We need the right half of a helicopter's outer skin, about 1.2 m long, meeting its left twin at the middle plane. Positions are from the mast's axis and the ground. M4 posts carry it; they end at 283 mm aft, 234 high and 124 out, at 211 aft, 378 high and 129 out, and under the nose at 435 ahead, 265 high and 15 out, where the post points down and 12° forward. Inside, a spark plug reaches 186 mm out at 199 ahead, and its cylinder must shed heat. A spray tank fills the side from 87 ahead to 152 aft, up to 413 high; its filler neck, outside the skin, rises to 428. The rotor's control plate, 65 mm in radius, moves at the top round the mast; a 40 mm boom leaves at the rear, 380 high. Under it an 8 mm brace on each side runs from 311 aft, 240 high and 78 out to 841 aft, 347 high and 14 out. The landing legs run out sideways below 193 high; over the front ones, 260 ahead, lies a beam 46 mm long and 140 wide, up to 209 high. Along the seam, nine M3 threads lie 15 mm from the middle: under the nose at 626, 548 and 470 ahead, and on top at 256 and 132 ahead and 174, 254, 334 and 414 aft; an M4 screw there, 150 aft, must stay reachable. Cooling air enters through the nose's top. Sun, petrol and spray reach it. 300 a year, cheap tools only.

For 300 large, thin skins a year, vacuum forming needs only a one-sided tool; an injection mould of this length would never pay. ASA stands up to sun, but spilt petrol can attack it and must be wiped off. I use a wall of 1.5 mm. That is after forming: round the cheek, some 430 mm of sheet is drawn out to about 770, or 1.8 times, so the sheet starts 3 mm thick.

The half opens toward the middle plane, so it lifts off its form sideways. Over the cylinder the side swells into a cheek about 200 mm out, which clears the plug by some 13 mm. Its sloping top has four slots, 102 mm long, to let heat out.

The openings are routed after forming, among them the tank window, half of an oval of 228 × 156 mm for mast and control plate, the nose intake, and the way out for the boom. The three post holes are 9 mm, for rubber grommets that spare the thin wall from vibration. Along the seam nine 3.4 mm holes, and one of 9 mm over the M4 screw, are drilled in a jig. The edge stops 0.1 mm short of the middle. The tank's filler neck stands 2 mm higher than the window's top edge, so the half goes on 3 mm high, is lowered once that edge is past the neck, and is then pushed home.

CAD program (FreeCAD, mm):

```python
"""Shell right."""

import math
import FreeCAD as App
import Part
from FreeCAD import Vector

SHELL_ROWS = [
    (0, -680, 429, 285, -22, 418, -22, 385, -22, 338, -22, 322, -22, 292),
    (34, -660, 432, 284, 84, 418, 72, 385, 50, 336, 48, 320, 40, 288),
    (60, -580, 458, 284, 118, 436, 106, 400, 76, 358, 79, 340, 73, 299),
    (70, -440, 510, 255, 132, 488, 128, 450, 108, 408, 125, 376, 121, 271),
    (60, -310, 560, 214, 123, 539, 131, 480, 124, 428, 170, 388, 168, 237),
    (9, -228, 573, 165, 118, 558, 133, 490, 130, 432, 201, 390, 200, 185),
    (60, -150, 582, 142, 116, 568, 134, 494, 132, 432, 201, 390, 200, 160),
    (12, -70, 583, 134, 115, 571, 135, 495, 134, 432, 201, 390, 200, 150),
    (50, 60, 582, 128, 114, 570, 135, 495, 135, 428, 136, 380, 131, 150),
    (60, 250, 573, 104, 113, 557, 132, 490, 133, 425, 133, 375, 130, 140),
    (70, 390, 548, 252, 110, 528, 122, 478, 122, 432, 122, 398, 118, 298),
    (18, 494, 519, 361, 107, 497, 110, 470, 110, 450, 109, 436, 106, 412),
    (0, 514, 513, 379, -22, 498, -22, 470, -22, 450, -22, 436, -22, 418)]
SHELL_BLENDS = [(0.6, 0.6), (0.25, 0.3), (0.6, 0.6), (0.2, 0.15), (0.16, 0.1), (0.08, 0.1)]
SHELL_WALL, SHELL_SEAM, SHELL_PAST, SHELL_DRAFT, SILL_Z = 1.5, 0.2, 36, 0.065, 195
NOSE_RAKE, TAIL_RAKE, SHELL_MIDDLE, SHELL_FAN = 0.08, 0.2, -80, 0.06
MAST_OPENING = (4, 114, 78)  # middle, half length, half width
TANK_WINDOW = [(-92, 150), (180, 150), (180, 426, 16), (-92, 426, 6)]
LOUVRE_TILT, LOUVRE_L, LOUVRES = 32, 102, [(8, 7), (22, 7), (36, 7), (54, 11)]  # down the cheek, and width
LOUVRES_AT = App.Placement(Vector(-166, -132, 432), App.Rotation(Vector(1, 0, 0), LOUVRE_TILT))
BOOM_OPENING, BOOM_OPENING_TILT = [(-60, 92), (118, 80, 20), (183, 32, 10), (237, 27, 10)], 21  # up the keel, and half width
BOOM_OPENING_AT = App.Placement(Vector(330, 0, SILL_Z), App.Rotation(Vector(0, 1, 0), -BOOM_OPENING_TILT))
SHELL_POSTS, POST_Y, GROMMET_D = [(283, 234), (211, 378)], 15, 9
CHIN_POST_L = 40
SEAM_STRIPS = {"front": ((-270, -118), 1, (-256, -132)), "rear": ((126, 426), 1, (174, 254, 334, 414)), "chin": ((-638, -456), -1, (-626, -548, -470))}
SPINE_POST = (150, POST_Y)
SPINE_TOP = 567.5
SPINE_HOLE = 9
INTAKE_RIM = [(-667, 26, 408), (-648, 80, 408), (-580, 106, 418), (-470, 122, 456), (-310, 122, 498), (-236, 74, 556), (-240, 44, 556), (-280, 26, 550)]
INTAKE_DEPTH = 50
RADIATOR_TILT = 16
RADIATOR_AT = App.Placement(Vector(-430, 0, 412), App.Rotation(Vector(0, 1, 0), -RADIATOR_TILT))
CLEAR = {3: 3.4, 4: 4.5, 5: 5.5, 6: 6.6}
CHIN_BAR_AT = App.Placement(Vector(-426.8, 0, 304.5), App.Rotation(Vector(0, 1, 0), 12))
CHIN_HOLE = CHIN_BAR_AT * App.Placement(Vector(0, -POST_Y, 3 - CHIN_POST_L), App.Rotation())


def facing(point, way):
    """A place whose z axis points this way."""
    return App.Placement(point, App.Rotation(Vector(0, 0, 1), way))


def hole(at, d, depth):
    """A hole that goes down from its place."""
    return Part.makeCylinder(d / 2, depth, Vector(0, 0, -depth)).transformed(at.toMatrix())


def polygon(corners):
    """A face from corners (u, v) or (u, v, radius)."""
    turns = []
    for i, (u, v, *radius) in enumerate(corners):
        p = Vector(u, v, 0)
        if not radius:
            turns.append([p])
            continue
        r = radius[0]
        back = (Vector(*corners[i - 1][:2]) - p).normalize()
        on = (Vector(*corners[(i + 1) % len(corners)][:2]) - p).normalize()
        half_angle = back.getAngle(on) / 2
        reach = r / math.tan(half_angle)
        middle = p + (back + on).normalize() * (r / math.sin(half_angle) - r)
        turns.append([p + back * reach, middle, p + on * reach])
    edges = []
    for turn, following in zip(turns, turns[1:] + turns[:1]):
        if len(turn) == 3:
            edges.append(Part.Arc(*turn).toShape())
        edges.append(Part.makeLine(turn[-1], following[0]))
    return Part.Face(Part.Wire(edges))


def mirrored(corners):
    """Corners on one side of the u axis, and back along the other."""
    return [*corners, *((u, -v, *r) for u, v, *r in corners[::-1])]


def eased(rows):
    """Three rows of poles for each inner row. A row's first number is how far it is blended each way."""
    def toward(row, other, blend):
        share = min(blend / max(abs(v - u) for u, v in zip(row, other)), 0.47)
        return [u + (v - u) * share for u, v in zip(row, other)]
    inner = [r for before, (blend, *row), after in zip(rows, rows[1:], rows[2:]) for r in (toward(row, before[1:], blend), row, toward(row, after[1:], blend))]
    return [rows[0][1:], *inner, rows[-1][1:]]


def blended(corners, shares):
    """Three poles for each inner corner of a polyline: where its blend starts, the corner, and where it ends."""
    return [p for a, b, c, (back, on) in zip(corners, corners[1:], corners[2:], shares) for p in (b + (a - b) * back, b, b + (c - b) * on)]


def inset(net, wall):
    """The poles of a skin, moved inward by its wall."""
    out = []
    for i, ring in enumerate(net):
        out.append([])
        for k, p in enumerate(ring):
            along = (net[min(i + 1, len(net) - 1)][k] - p, p - net[max(i - 1, 0)][k])
            run = Vector()
            for v in along:
                if v.Length:
                    run = run + v.normalize()
            sides = [p - ring[k - 1]] * (k > 0) + [ring[(k + 1) % len(ring)] - p] * (k < len(ring) - 1)
            a, b = (run.cross(side).normalize() for side in (sides[0], sides[-1]))
            out[-1].append(p + (a + b) * (wall / (1 + a.dot(b))))
    return out


def strakes(poles):
    """Flats and blends in turn, from the first pole to the last."""
    edges = []
    for k in range(0, len(poles) - 1, 3):
        edges.append(Part.makeLine(poles[k], poles[k + 1]))
        if k + 3 < len(poles):
            curve = Part.BezierCurve()
            curve.setPoles(poles[k + 1:k + 4])
            edges.append(curve.toShape())
    return edges


def shell_net():
    """Poles of the left half, section by section. They run on past the middle, where the half is trimmed."""
    net = []
    for x, deck, keel, *pairs in eased(SHELL_ROWS):
        side = [Vector(x, -w, z) for w, z in zip(pairs[::2], pairs[1::2])]
        top, bottom = (Vector(x - SHELL_FAN * (x - SHELL_MIDDLE), SHELL_PAST, z) for z in (deck, keel))
        crown = (top + side[0]) * 0.5
        crown = Vector(crown.x, crown.y, deck - SHELL_DRAFT * (SHELL_PAST - crown.y)) * 0.6 + crown * 0.4
        rake = NOSE_RAKE * max(0, (-x - 450) / 220) ** 2 + TAIL_RAKE * max(0, (x - 300) / 200) ** 2
        corners = [p + Vector(rake * (420 - p.z), 0, 0) for p in (top, crown, *side, bottom)]
        net.append([corners[0], *blended(corners, SHELL_BLENDS), corners[-1]])
    return net


def spans(count):
    """The poles of each flat and of each blend in turn."""
    return [slice(k, k + 2) for k in range(0, count - 1, 3)] + [slice(k, k + 3) for k in range(1, count - 2, 3)]


def bezier_surface(rows):
    surface = Part.BezierSurface()
    surface.increase(len(rows) - 1, len(rows[0]) - 1)
    for i, row in enumerate(rows, 1):
        for k, pole in enumerate(row, 1):
            surface.setPole(i, k, pole)
    return surface


def skin(net):
    """The flats and blends of a net, tangent to each other."""
    return [bezier_surface([ring[across] for ring in net[along]]) for along in spans(len(net)) for across in spans(len(net[0]))]


def between(outer, inner):
    """The solid between two skins."""
    rims = [[net[0], net[-1], [ring[0] for ring in net], [ring[-1] for ring in net]] for net in (outer, inner)]
    faces = [surface.toShape() for net in (outer, inner, *zip(*rims)) for surface in skin(net)]
    solid = Part.makeSolid(Part.Shell(faces))
    if not solid.isValid():
        solid.fix(1e-7, 1e-7, 1)
    return solid


def intake_outline():
    """The intake seen from above, as poles."""
    corners = [Vector(x, -w, 0) for x, w, _ in INTAKE_RIM] + [Vector(x, w, 0) for x, w, _ in INTAKE_RIM[::-1]]
    return blended([corners[-1], *corners, corners[0]], [(0.45, 0.45)] * len(corners))


def closed_wire(poles):
    return Part.Wire(strakes([poles[-1], *poles]))


def shell_side_cuts():
    """Tank window and grommet holes, in x and z."""
    window = polygon(TANK_WINDOW).extrude(Vector(0, 0, 250)).rotated(Vector(0, 0, 0), Vector(1, 0, 0), 90)
    return [window] + [Part.makeCylinder(GROMMET_D / 2, 250, Vector(x, 0, z), Vector(0, -1, 0)) for x, z in SHELL_POSTS]


def intake_opening():
    opening = Part.Face(closed_wire(intake_outline())).translated(Vector(0, 0, 380)).extrude(Vector(0, 0, 220))
    above = Part.makeBox(1000, 600, 400, Vector(-500, -300, INTAKE_DEPTH)).transformed(RADIATOR_AT.toMatrix())
    return opening.common(above)


def mast_opening():
    middle, half_length, half_width = MAST_OPENING
    ellipse = Part.Ellipse(Vector(middle, 0, 500), half_length, half_width).toShape()
    return Part.Face(Part.Wire([ellipse])).extrude(Vector(0, 0, 100))


def shell_louvres():
    cuts = []
    for w, width in LOUVRES:
        r = width / 2
        x = LOUVRE_L / 2 - r
        a, b = Vector(-x, -w - r, -16), Vector(x, -w - r, -16)
        c, d = Vector(x, -w + r, -16), Vector(-x, -w + r, -16)
        slot = Part.Wire([
            Part.makeLine(a, b),
            Part.Arc(b, Vector(x + r, -w, -16), c).toShape(),
            Part.makeLine(c, d),
            Part.Arc(d, Vector(-x - r, -w, -16), a).toShape()])
        cuts.append(Part.Face(slot).extrude(Vector(0, 0, 32)).transformed(LOUVRES_AT.toMatrix()))
    return cuts


def boom_opening():
    """The way out for boom, braces and cooling air."""
    opening = polygon(mirrored(BOOM_OPENING)).translated(Vector(0, 0, -160)).extrude(Vector(0, 0, 320))
    return opening.transformed(BOOM_OPENING_AT.toMatrix())


def beam_opening():
    return polygon(mirrored([(-294, 86, 10), (-220, 86)])).translated(Vector(0, 0, SILL_Z - 10)).extrude(Vector(0, 0, 100))


def make_shell_left():
    # formed ASA sheet
    net = shell_net()
    half = between(net, inset(net, SHELL_WALL))
    half = half.common(Part.makeBox(1300, 250 - SHELL_SEAM / 2, 600 - SILL_Z, Vector(-700, -250, SILL_Z)))
    cuts = [
        *shell_side_cuts(),
        intake_opening(),
        mast_opening(),
        *shell_louvres(),
        beam_opening(),
        hole(CHIN_HOLE, GROMMET_D, 12),
        boom_opening()]
    for cut in cuts:
        half = half.cut(cut)
    return half


def seam_net(side):
    """The poles beside the seam of the deck or the keel, on the right half's face."""
    net = [[Vector(p.x, -p.y, p.z) for p in ring] for ring in shell_net()]
    return [ring[:5] for ring in net[9:32]] if side > 0 else [ring[-2:] for ring in net[:11]]


def seam_screws(name):
    """Places on the right half's face."""
    _, side, stations = SEAM_STRIPS[name]
    surfaces = skin(seam_net(side))
    places = []
    for x in stations:
        line = Part.LineSegment(Vector(x, POST_Y, 0), Vector(x, POST_Y, 700))
        surface, hit = [(s, p) for s in surfaces for p in line.intersectCS(s)[0]][0]
        point = Vector(hit.X, hit.Y, hit.Z)
        normal = surface.normal(*surface.parameter(point))
        places.append(facing(point, normal * math.copysign(1, side * normal.z)))
    return places


def seam_holes():
    """For the nine M3 screws along the seam, and over the M4 screw."""
    above = App.Placement(Vector(0, 0, 2), App.Rotation())
    spine = App.Placement(Vector(*SPINE_POST, SPINE_TOP + 8), App.Rotation())
    return [(at * above, CLEAR[3]) for name in SEAM_STRIPS for at in seam_screws(name)] + [(spine, SPINE_HOLE)]


half = make_shell_left().mirror(Vector(0, 0, 0), Vector(0, 1, 0))
for at, d in seam_holes():
    half = half.cut(hole(at, d, 6))

result = half
Part.show(result)
```
